The robot's torso is a front and a back shell of painted ABS, 3 mm thick on average. They meet at the sides in an upright plane through the body's axis, with a 0.6 mm gap. On the left we need something that keeps the two edges level and closes the view through the gap.

From the axis, the shell's outside is 124 mm out at a height of 880 mm, 118 mm at 940, 123 mm at 1,020 and 137 mm at 1,100. The front goes on first; the back then slides on from behind and must come off for service. Screws elsewhere hold both shells, so the only load is a hand pressing on the seam.

A waist ring's lip fills the inside up to about 860 mm, and a shoulder bar passes through the seam from 1,182 mm. At about 1,255 mm the seam turns in over the top of the shoulder, and runs from 140 mm out to the neck collar, 48 mm from the axis. 150 a year, indoors.

A lap behind the joint does both jobs: it blocks the gap, and it stiffens the front's edge and stops the back's from being pushed in past it.

The strip follows the shell's inside, which curves in both directions, so I sinter it in PA12 rather than bend or mould it. It needs no paint.

It runs from 14 mm ahead of the seam plane to 10 mm behind it. The longer side is bonded inside the front shell with a 0.15 mm glue line. The back shell laps over the other side and stays free to slide off.

In height it starts at 870 mm, clear of the waist ring's lip. From about 1,100 mm the upper arm stands in front of the gap, but only up to about 1,255 mm. A strip that stopped below the shoulder bar would leave the gap open and the edges without a lap over the top of the shoulder, about 90 mm from the arm to the neck collar. So this one runs on up the side and over the shoulder, and ends 45 mm from the axis, under the collar's edge.

The shoulder bar, 20 mm square, passes through a notch in the strip with 1 mm to spare. The notch is open to the rear, so the front still goes on over the bar. Beside the bar the strip reaches 24 mm ahead of the seam plane, which leaves 13 mm to join its lower and upper parts. A groove in the shell crosses the seam 121 mm out and stands 1.1 mm proud inside, so the strip dips under it. The strip is about 2.35 mm thick, close to the shell's own wall, and needs no screws.

The model, in CadQuery:

```python
"""Left seam strip."""

import math
import cadquery as cq


def sin(degrees):
    return math.sin(math.radians(degrees))


def cos(degrees):
    return math.cos(math.radians(degrees))


BOND = 0.15
WALL = 3
PRINT_WALL = 2.5
SHOULDER_Z = 1280
TORSO_ROWS = (  # height, half width, front, back, fullness
    (815, 138, -89, 108, 2.1), (841, 132, -88, 102, 2.1), (880, 124, -86, 93, 2.2), (940, 118, -88, 84, 2.3),
    (1020, 123, -104, 82, 2.4), (1100, 137, -115, 85, 2.6), (1165, 148, -113, 86, 2.7), (1212, 153, -100, 83, 2.7),
    (1245, 149, -81, 76, 2.7), (1265, 132, -63, 65, 2.7), (1275, 100, -51, 54, 2.5), (1281, 50, -38, 40, 2.2))
SHOULDER_X = 140
DRAFT = 3
WAIST_SCREW_Z = 850
BLADE_Z = 1040
STUB_Z = 1192
TORSO_Z = 841
YOKE_SEAM = ((80, 880), (77, 940), (77, 1010), (78, 1080), (83, 1125), (98, 1155), (115, 1176), (121, 1205), (121, 1235), (121, 1258))  # the shell's groove: x, z on chest and back, up to the shoulder
SEAM_R = 5
SEAM_DEPTH = 1.1
TUBE = 20  # the shoulder bar is square
STRIP_END = 45  # x of the strip's upper end, under the collar


def curvatures(rows):
    """Second derivatives of the natural cubic spline through rows, which stand one station apart."""
    out = [[0.0] * len(rows[0]) for _ in rows]
    for _ in range(30):
        for k in range(1, len(rows) - 1):
            out[k] = [(6 * (q - 2 * m + p) - u - v) / 4 for p, m, q, u, v in zip(*rows[k - 1:k + 2], out[k - 1], out[k + 1])]
    return out


TORSO_CURVATURES = curvatures(TORSO_ROWS)


def between(station):
    """The torso's row at any station."""
    k = min(max(math.floor(station), 0), len(TORSO_ROWS) - 2)
    b = station - k
    a = 1 - b
    return [a * p + b * q + ((a ** 3 - a) * u + (b ** 3 - b) * v) / 6 for p, q, u, v in zip(*TORSO_ROWS[k:k + 2], *TORSO_CURVATURES[k:k + 2])]


def torso_shape(angle, station):
    z, half, front, back, full = between(station)
    swell = 1 + (2 ** (0.5 - 1 / full) - 1) * sin(2 * angle) ** 2
    depth = (back - front) / 2 - (back + front) / 2 * cos(angle)
    return cq.Vector(half * swell * sin(angle), -depth * swell * cos(angle), z)


def outward(angle, station):
    around = torso_shape(angle + 0.05, station) - torso_shape(angle - 0.05, station)
    along = torso_shape(angle, station + 0.005) - torso_shape(angle, station - 0.005)
    normal = around.cross(along).normalized()
    return normal if normal.dot(torso_shape(angle, station) - torso_shape(angle + 180, station)) > 0 else -normal


def beneath(angle, station, depth):
    return torso_shape(angle, station) - outward(angle, station) * depth


def solve(error, guess):
    """Where error comes to nothing, near guess."""
    for _ in range(12):
        miss = error(guess)
        if abs(miss) < 1e-9:
            break
        guess -= miss * 0.001 / (error(guess + 0.001) - miss)
    return guess


def skin(start, depth, rings, points=12, span=180):
    """The solid lofted at a depth under the torso, from a station to the top. Its flat top is sunk by the depth."""
    def station(angle, at, inward):
        origin = torso_shape(0, at)
        axis = (torso_shape(120, at) - origin).cross(torso_shape(240, at) - origin).normalized()
        axis = axis * math.copysign(1, axis.dot(torso_shape(180, at + 0.01) - torso_shape(180, at)))
        return solve(lambda s: (beneath(angle, s, depth) - origin).dot(axis) - inward, at)

    step = span / points
    angles = [k * step for k in range(2 * points)] + [0.5, span - 0.5, span + 0.5, 359.5]
    ends = {angle: (station(angle, start, 0), station(angle, len(TORSO_ROWS) - 1, -depth)) for angle in angles}

    def ring(share):
        def point(angle):
            low, high = ends[angle % 360]
            return beneath(angle % 360, low * (1 - share) + high * share, depth)

        def heading(angle):
            return (point(angle + 0.5) - point(angle - 0.5)) * step

        return cq.Wire.assembleEdges([
            cq.Edge.makeSpline([point(first + k * step) for k in range(points + 1)],
                               tangents=[heading(first), heading(first + span)],
                               parameters=list(range(points + 1)), scale=False)
            for first in (0, span)])

    return cq.Solid.makeLoft([ring(k / rings) for k in range(rings + 1)])


def shoulder_faces(depth):
    """Both sides and the top, drafted both ways from a seam."""
    def frame(y):
        less = depth + abs(y) * sin(DRAFT)
        half, top = SHOULDER_X - less, SHOULDER_Z - less
        return cq.Wire.makePolygon([cq.Vector(x, y, z) for x, z in ((half, 0), (half, top), (-half, top), (-half, 0))], close=True)
    return cq.Solid.makeLoft([frame(y) for y in (-200, 0, 200)], True)


def torso_skin(depth):
    """An inner one runs out past the hip line."""
    return (
        cq.Workplane(obj=skin(0.3, depth, rings=22))
        .intersect(shoulder_faces(depth))
        .edges()
        .filter(lambda edge: edge.Center().z > BLADE_Z and abs(edge.Center().x) > SHOULDER_X - 10 and abs(edge.Center().y) > 1)
        .fillet(7 - depth)
    )


def block(x, y, z):
    return cq.Workplane("XY").box(x[1] - x[0], y[1] - y[0], z[1] - z[0], centered=False).translate((x[0], y[0], z[0]))


def torso_station(z):
    return solve(lambda s: torso_shape(0, s).z - z, 1 + (z - TORSO_Z) / 60)


def seam_rod(places, radius):
    """The rod that sinks a groove through places on the torso."""
    path = cq.Edge.makeSpline([beneath(angle, station, depth - SEAM_R) for angle, station, depth in places])

    def ring(t):
        point, along = path.positionAt(t), path.tangentAt(t)
        out = along.cross(point - cq.Vector(0, 0, min(point.z, STUB_Z))).cross(along)
        plane = cq.Plane(origin=point, xDir=out, normal=along)
        return cq.Wire.makeCircle(radius, cq.Vector(0, 0, 0), cq.Vector(0, 0, 1)).moved(plane.location)

    return cq.Solid.makeLoft([ring(k / 90) for k in range(91)])


def yoke_seam(radius):
    """The groove's rod, from the belly over the left shoulder to the small of the back."""
    def place(x, z, guess, depth=SEAM_DEPTH):
        station = torso_station(z)
        return solve(lambda angle: torso_shape(angle, station).x - x, guess), station, depth

    x, z = YOKE_SEAM[0]
    top = solve(lambda station: torso_shape(90, station).x - YOKE_SEAM[-1][0], 9.4)
    front, back = ([place(x, z - 20, guess, -1), *(place(*point, guess) for point in YOKE_SEAM)] for guess in (40, 140))
    return seam_rod([*front, (90, top, SEAM_DEPTH), *reversed(back)], radius)


def make_left_seam_strip():
    """Bonded in the torso's front; the back laps over it"""
    depth, notch = WALL + PRINT_WALL, TUBE / 2 + 1
    core = (  # the room inside the strip
        cq.Workplane(obj=skin(1, depth, rings=30))
        .intersect(shoulder_faces(depth))
        .intersect(block((20, 200), (-30, 30), (WAIST_SCREW_Z, SHOULDER_Z)))
        .cut(yoke_seam(SEAM_R + depth))
    )
    strip = torso_skin(WALL + BOND).intersect(block((STRIP_END, 200), (-24, 10), (WAIST_SCREW_Z + 20, SHOULDER_Z)))
    for z in ((0, STUB_Z - 25), (STUB_Z + 25, SHOULDER_Z + 20)):  # it is wider only beside the shoulder bar
        strip = strip.cut(block((0, 200), (-30, -14), z))
    return (
        strip
        .cut(block((0, 200), (-notch, 20), (STUB_Z - notch, STUB_Z + notch)))  # the bar's notch, open to the rear
        .cut(yoke_seam(SEAM_R + WALL + BOND))  # dips under the shell's groove
        .cut(core)
    )


result = make_left_seam_strip()
```
